Between the friction hinges and the polycarbonate pane of an upward-swinging door lies a strip that bears the hinges and keeps fingers out of the slot to the roof. From the door's centre (x), its front face (y) and the bench (z), the pane's rear face is at y = 5.3, and the hinge axis at y = 15.2, z = 720.1; the hinges are 60 mm long, centred at x = ±264, and their door leaves reach down to z = 690, with M6 studs at x = ±246 and ±282, z = 702. Their other leaves lie under the roof, which starts at y = 26 and is 1.9 mm thick with its top at z = 730. Each hinge resists with 2.5 N m, the door turns by 100°, and one strip goes into each of 300 machines a year.

Each hinge's friction tries to tilt its leaf about the row of studs. The leaf's lower edge is 12 mm below them, so it can press with 2,500 / 12 = 210 N. On the bare pane that would fall on one 60 mm edge. A strip of 1.9 mm steel, 588 mm long, therefore backs the leaves down to their lower edge.

Between the hinges the strip rises to 1.5 mm below the roof's top and folds back 19 mm. That flange closes a slot that would otherwise be about 19 mm wide. It leaves 1.5 mm with the door shut, and at most √(10.8² + 8²) - 8.4 = 5 mm as the door turns.

In front of the hinges the strip ends 10 mm lower. At full height it would swing into the fixed leaves before the door reached 100°. The flange stops 1 mm short of each hinge.

The strip is laser-cut, folded once and powder coated. Its 6.6 mm holes pass the M6 studs.

CAD program (FreeCAD, mm):

```python
"""Hinge strip."""

import math
import FreeCAD as App
import Part
from FreeCAD import Vector

X = Vector(1, 0, 0)
Y = Vector(0, 1, 0)

CLEAR = 6.6
PLATE = 1.9
DOOR_SKIN = 2.28
PANE = 2.4
TAPE = 0.6
GLAZING = PANE + TAPE
HEIGHT = 730
ROOF_FRONT = 26
DOOR_PANE_BACK = DOOR_SKIN + GLAZING
HINGE_STRIP = App.BoundBox(-294, DOOR_PANE_BACK, 690, 294, ROOF_FRONT - 1.5, HEIGHT - 1.5)
HINGE_SEAT = 718.5  # the strip's top in front of the hinges; between them its flange shuts the slot to the roof against fingers
HINGE_LONG = 60
HINGE_BARREL = 16
HINGE_HOLES = 36
HINGE_X = [side * (HINGE_STRIP.XLength - HINGE_LONG) / 2 for side in (-1, 1)]  # the outer studs stand over the stiles
HINGE_Z = HEIGHT - PLATE - HINGE_BARREL / 2
HINGE_HOLES_X = [x + side * HINGE_HOLES / 2 for x in HINGE_X for side in (-1, 1)]
DOOR_STUDS = [Vector(x, DOOR_SKIN, HINGE_Z - HINGE_HOLES / 2) for x in HINGE_HOLES_X]
DOOR_STUD_LONG = 20


def flanged(left, right, front, back, bottom, top, gauge):
    """A web with its top edge folded to the back."""
    outer = 2 * gauge
    inner = outer - gauge
    bend_y, bend_z = front + outer, top - outer
    slant = math.sqrt(0.5)

    def at(y, z):
        return Vector(left, y, z)

    def middle(radius):
        return at(bend_y - radius * slant, bend_z + radius * slant)

    profile = Part.Wire([
        Part.makePolygon([at(front + gauge, bottom), at(front, bottom), at(front, bend_z)]),
        Part.Arc(at(front, bend_z), middle(outer), at(bend_y, top)).toShape(),
        Part.makePolygon([at(bend_y, top), at(back, top), at(back, top - gauge), at(bend_y, top - gauge)]),
        Part.Arc(at(bend_y, top - gauge), middle(inner), at(front + gauge, bend_z)).toShape(),
        Part.makePolygon([at(front + gauge, bend_z), at(front + gauge, bottom)]),
    ])
    return Part.Face(profile).extrude(X * (right - left))


web = Part.makeBox(HINGE_STRIP.XLength, PLATE, HINGE_SEAT - HINGE_STRIP.ZMin,
                   Vector(HINGE_STRIP.XMin, HINGE_STRIP.YMin, HINGE_STRIP.ZMin))
guard = flanged(HINGE_STRIP.XMin + HINGE_LONG + 1, HINGE_STRIP.XMax - HINGE_LONG - 1,
                HINGE_STRIP.YMin, HINGE_STRIP.YMax, HINGE_STRIP.ZMin, HINGE_STRIP.ZMax, PLATE)
strip = web.fuse(guard).removeSplitter()

# Clearance holes
strip = strip.cut([Part.makeCylinder(CLEAR / 2, DOOR_STUD_LONG, point, Y) for point in DOOR_STUDS])

# The piece's origin is the middle of its block's underside.
origin = Vector(HINGE_STRIP.Center.x, HINGE_STRIP.Center.y, HINGE_STRIP.ZMin)
result = strip.translated(origin * -1)
Part.show(result)
```
